- Carries and shields the glass window in front of the projector of a 3D scanner.
- Datum: the scanner's front face. A 52 mm hole goes through its wall there, which is about 7 mm thick.
- The projector's lens is 44 mm across and ends 11 mm behind the face, on the same axis.
- Window: round glass, sold as 52 × 2 mm and 51.8 mm across.
- The camera hoods on both sides begin 79 mm from the axis, where they stand 27 mm out of the face, and rise to 42 mm at their far ends. The barrel should protect the window as far out as they do.
- Stray light from its inside must not reach the casting.
- Dust, mist, wiping with a cloth and the odd knock.
- 200 a year.

A round window on a round lens axis makes this a turned part, in 6061-T6, painted matt black against stray light. Its spigot, its shoulder and the window's seat, which is the ledge and the wall beside the glass, are masked, as the spigot has only 0.04 mm of play in its hole and both bonds need bare metal.

A spigot 6 mm long fits the 52 mm hole and stays inside the 7 mm wall, 5 mm clear of the lens. The first step outside is 58 mm across, so a 3 mm shoulder seats on the scanner's face, and the barrel is bonded there.

The bore is 46 mm, just wider than the 44 mm lens. At the front it opens to 52 mm for the last 4 mm. The window lies in this recess against a ledge 3 mm wide, with its face 2 mm behind the rim, so a knock meets metal first. It is glued in all round with black glue, which holds it, keeps out dust and mist and covers the bare metal of its seat. The barrel stands 42 mm out of the face and ends level with the far ends of the camera hoods. Outside it widens in five steps to 66 mm, which leaves a 7 mm rim round the glass.

One point is open. The projected light spreads on its way out, and the window's ledge lies 49 mm ahead of the lens. Light from the lens's rim may lean out by only 1 mm over that length before the bore cuts it off. The projector's data must show a beam within 46 mm there before the barrel is made; if it is wider, the bore must widen towards the front, and the window with it, as the spigot's wall is only 3 mm thick.

The part in CadQuery (millimetres):

```python
"""Projector barrel."""

import cadquery as cq

LEAD_IN = 0.5
SLIP = 0.04
WINDOW_D = 52
BARREL_L = 42
BORE_D = 46
SEAT_DEPTH = 4

# spigot that enters the window
part = cq.Workplane("XY", origin=(0, 0, -6)).circle((WINDOW_D - SLIP) / 2).extrude(6)

# five plain steps, widening to the rim
for k in range(5):
    step = (
        cq.Workplane("XY", origin=(0, 0, BARREL_L * k / 5))
        .circle((58 + 2 * k) / 2)
        .extrude(BARREL_L / 5)
    )
    part = part.union(step)

# through bore with a seat at the rim
part = (
    part.faces(">Z")
    .workplane(origin=(0, 0, BARREL_L))
    .cboreHole(BORE_D, WINDOW_D, SEAT_DEPTH)
)

# both ends, then the shoulder behind the spigot and the bore's edge in the seat
part = part.faces("<Z or >Z").edges().chamfer(LEAD_IN)
part = (
    part.edges("%CIRCLE")
    .filter(
        lambda e: (abs(e.Center().z) < 0.01 and e.radius() > 28)
        or (abs(e.Center().z - (BARREL_L - SEAT_DEPTH)) < 0.01 and e.radius() < 24)
    )
    .chamfer(LEAD_IN)
)

result = part
```
